- The heated table in a vacuum chamber on which a 200 mm silicon wafer lies, at up to 400 °C. It must heat the wafer evenly.
- Heat comes from a 1500 W sheathed element of 6 by 6 mm section, which bends to a 12 mm centre-line radius. Its two ends leave downward, 8 mm either side of the centre.
- A temperature probe screws in from below, 9 mm from the centre and square to the line of those ends: M4, 12 mm long.
- A flat disc will be brazed over the underside. It has a 36.3 mm hole in its middle, through which the element's ends and the probe pass. Air reaches the element; vacuum surrounds the outside.
- For cleaning, a liner with a 246 mm opening lifts off over the table.
- 20 a year.

Evenness decides the material. At full power the plate takes 3.3 W/cm². With element rings 45 mm apart, the metal between them differs by about 33,000 × 0.0225² / (2 × 167 × 0.018) = 3 K in 6061 aluminium. Stainless steel would give nearly 30 K. Aluminium is soft at 400 °C, but the wafer weighs only grams. The air below presses harder, with 0.1 N/mm² against the vacuum, about 100 N over the disc's hole. Yet it bends the metal there, 12 mm thick above the element, with only 1.25 × 0.1 × (18.15 / 12)² = 0.29 N/mm².

I turn a disc of 240 mm, 20 mm beyond the wafer all round and 3 mm clear of the liner. It is 18 mm thick. The element's track, 6 mm wide and deep, is milled in the underside as two rings in series, at radii of 50 and 95 mm. That leaves 12 mm of metal above to spread the heat.

The probe's hole ends 3.2 mm below the top, close to the wafer without breaking through. The top is flat, with a 1 mm chamfer.

CAD program (FreeCAD, mm):

```python
"""Stage plate."""

import math
import FreeCAD as App
import Part
from FreeCAD import Vector

UP = Vector(0, 0, 1)
PITCH = {3: 0.5, 4: 0.7, 5: 0.8, 6: 1, 8: 1.25, 10: 1.5, 12: 1.75}

STAGE_D = 240
STAGE_T = 18
ELEMENT_RADII, ELEMENT_W, ELEMENT_PITCH, ELEMENT_BEND = (50, 95), 6, 16, 12
STAGE_PROBE = Vector(-9, 0, 0)
STAGE_PROBE_DEPTH = 12


def thread_hole(d, length, point):
    """For a thread that goes in by length: tapped two pitches past its tip, and drilled two more."""
    pitch = PITCH[d]
    tapped = Part.makeCylinder(d / 2, length + 2 * pitch, point, UP)
    drilled = Part.makeCylinder((d - pitch) / 2, length + 4 * pitch, point, UP)
    return tapped.fuse(drilled)


def bend(side, x_sign, ring, radius, outward):
    """Start, middle and end of a bend from a straight run to a ring."""
    y = ELEMENT_PITCH / 2 + ELEMENT_BEND
    reach = ring - ELEMENT_BEND if outward else ring + ELEMENT_BEND
    centre = Vector(x_sign * math.sqrt(reach ** 2 - y ** 2), side * y, 0)
    to_run = Vector(0, -side, 0)
    to_ring = centre * ((1 if outward else -1) / reach)
    middle = to_run + to_ring
    middle.normalize()
    return [centre + way * radius for way in (to_run, middle, to_ring)]


def track_wall(shift):
    """One wall of the track, end to end, at a distance from its middle line."""
    (inner, outer), y = ELEMENT_RADII, ELEMENT_PITCH / 2
    halves, ends = [], []
    for side in (-1, 1):
        near = bend(side, 1, inner, ELEMENT_BEND - shift, True)
        back = bend(side, -1, inner, ELEMENT_BEND + shift, False)
        far = bend(side, -1, outer, ELEMENT_BEND + shift, True)
        halves.append([
            Part.LineSegment(Vector(0, side * (y + shift), 0), near[0]),
            Part.Arc(*near),
            Part.Arc(near[2], Vector(0, side * (inner - shift), 0), back[2]),
            Part.Arc(*back),
            Part.LineSegment(back[0], far[0]),
            Part.Arc(*far),
        ])
        ends.append(far[2])
    ring = Part.Arc(ends[0], Vector(outer + shift, 0, 0), ends[1])
    return halves[0] + [ring] + halves[1][::-1]


def element_track():
    """Two rings in series, with both ends at the middle."""
    y, half = ELEMENT_PITCH / 2, ELEMENT_W / 2
    first_cap, last_cap = [
        Part.Arc(
            Vector(0, side * (y - half), 0),
            Vector(-half, side * y, 0),
            Vector(0, side * (y + half), 0),
        )
        for side in (-1, 1)
    ]
    curves = track_wall(-half) + [last_cap] + track_wall(half)[::-1] + [first_cap]
    return Part.Face(Part.Wire([curve.toShape() for curve in curves]))


plate = Part.makeCylinder(STAGE_D / 2, STAGE_T)
top_edge = [e for e in plate.Edges if e.BoundBox.ZMin > STAGE_T - 0.01]
plate = plate.makeChamfer(1, top_edge)
plate = plate.cut(element_track().extrude(UP * ELEMENT_W))
plate = plate.cut(thread_hole(4, STAGE_PROBE_DEPTH, STAGE_PROBE))

result = plate.removeSplitter()
Part.show(result)
```
